When a crawler's gearbox hangs on its shaft, a gap of about 2 mm remains between its foot and the welded seat below. The gap differs from hull to hull and is gauged at assembly. Fill it.

Origin is the middle of the foot. The foot measures 100 mm across and 104 mm along. The gearbox's body, 62 mm across and 116 mm along, comes down flush with its underside. The foot takes four M8 bolts on an 80 mm square. They go in after your part. The seat is 130 mm wide. Behind, a cross beam with a weld along its base stands 61 mm from the origin; stay at least 3 mm short of it. A peak torque of 150 N m pulls and presses about 1.9 kN on each pair of bolts. Dry interior. 80 a year, in whatever thicknesses turn up.

The thickness is only known once the gearbox hangs in place, so the outline must be cheap to cut from any sheet. One laser program does that; the nominal piece is 2 mm 5052-H32, and thinner or thicker sheet uses the same file.

It slides in before the bolts, so it can have closed 9 mm holes, and it cannot creep out afterwards. At 130 × 112 mm it reaches past the foot on every side and stops 5 mm short of the beam, clear of the weld. Only the gearbox's body overhangs it, by 2 mm at the front and back; that does no harm, as the bolts stand 16 mm inside those edges. A 56 mm square window leaves a frame that bears around the four bolts, where the torque presses. It is deburred, since a burr would tilt the gearbox, and left bare, since paint would settle under the bolts.

The part in build123d (millimetres):

```python
"""Drive shim. The gearbox is first slid onto its shaft; then the gap under its foot is gauged, and a shim of that thickness goes in.
The origin is under the middle of the foot, on the seat; the foot rests on the upper face"""

from build123d import *

CLEAR = {2: 2.4, 3: 3.4, 4: 4.5, 5: 5.5, 6: 6.6, 8: 9, 10: 11, 12: 12.5}
GEAR_HOLES = 80
SHIM_T, SEAT_W, SEAT_L = 2, 130, 112
GEAR_FEET = [(i * GEAR_HOLES / 2, j * GEAR_HOLES / 2) for i in (-1, 1) for j in (-1, 1)]
thickness = SHIM_T
tail = 0

with BuildPart() as seat:
    with BuildSketch():
        with Locations((0, tail / 2)):
            RectangleRounded(SEAT_W, SEAT_L + tail, 8)
        RectangleRounded(56, 56, 8, mode=Mode.SUBTRACT)
        with Locations(*GEAR_FEET):
            Circle(CLEAR[8] / 2, mode=Mode.SUBTRACT)
    extrude(amount=thickness)

result = seat.part
```
